A diving crawler needs a little extra lift at one corner of its bow. The place for it is the inside corner of a metal angle that runs across the vehicle.

- Lift of at least 70 g in fresh water, down to 30 m.
- The angle has legs of 40 mm, 3 mm thick, one flat at the bottom and one upright at the front. Datum: the outer corner of the legs, on the vehicle's mid-plane. The angle ends 200 mm out.
- The flat leg has two 4.5 mm holes, 103 and 138 mm from the mid-plane and 20 mm from the datum corner.
- A 20 mm tube comes through the upright leg, 169 mm out and 20 mm up, and ends 31 mm behind the datum.
- The part must not rise above the upright leg.
- Ten a year are needed.

For 70 g of lift, a sawn offcut of rigid PVC foam is enough. At 130 kg/m³ it needs about 80 cm³.

The block is 34 × 34 mm, so it sits in the corner against both legs and ends 3 mm below the top of the upright one. It runs from 88 to 186 mm off the mid-plane.

That length includes the place where the tube comes through. Stopping short of the tube would cost lift, so the block is bored through at 24 mm instead. This leaves 2 mm round the tube, and 5 mm of foam above, below and at the outer end. The volume left is 98 × 34 × 34 mm less the bore, or 98 cm³, which lifts 85 g.

Two 3 mm pilot holes, 16 mm deep, take tapping screws from under the angle. The nearer one stays 17 mm from the bore.

The model, in build123d:

```python
"""Trim foam."""

from types import SimpleNamespace as Sizes
from build123d import *

PITCH = {3: 0.5, 4: 0.7, 5: 0.8, 6: 1, 12: 1.5, 20: 1.5}
TUBE_D = 20
RAIL_X, RAIL_Z = 169, 380
LOOP_R = 78
LOOP_Z = RAIL_Z - LOOP_R
TAIL_Z = LOOP_Z - LOOP_R
ANGLE_T = 3
ANGLE_Z = 204
TRIM = Sizes(x0=88, x1=186, deep=34, high=34)
UP = (Align.CENTER, Align.CENTER, Align.MIN)


def plain(at, along, d, depth, reamed=False, through=True):
    return {"at": tuple(at), "along": tuple(along), "d": d, "depth": depth, "reamed": reamed, "through": through}


def drill(holes):
    """Sinks the holes into the part that is being built; a blind thread has three pitches of drilled hole under it."""
    for hole in holes:
        with Locations(Plane(hole["at"], z_dir=hole["along"])):
            Cylinder(hole["d"] / 2, hole["depth"], align=UP, mode=Mode.SUBTRACT)
            if hole.get("tap") and not hole["through"]:
                pitch = PITCH[hole["tap"]]
                Cylinder((hole["d"] - pitch) / 2, hole["depth"] + 3 * pitch, align=UP, mode=Mode.SUBTRACT)


TRIM_SCREWS = [(x, ANGLE_T + TRIM.deep / 2) for x in (TRIM.x0 + 15, TRIM.x0 + 50)]
TRIM_HOLES = [*[plain((x, y, ANGLE_T), (0, 0, 1), 3, 16, through=False) for x, y in TRIM_SCREWS], plain((RAIL_X, ANGLE_T, TAIL_Z - ANGLE_Z), (0, 1, 0), TUBE_D + 4, TRIM.deep)]

with BuildPart() as foam:
    with Locations((TRIM.x0, ANGLE_T, ANGLE_T)):
        Box(TRIM.x1 - TRIM.x0, TRIM.deep, TRIM.high, align=Align.MIN)
    drill(TRIM_HOLES)

result = foam.part
```
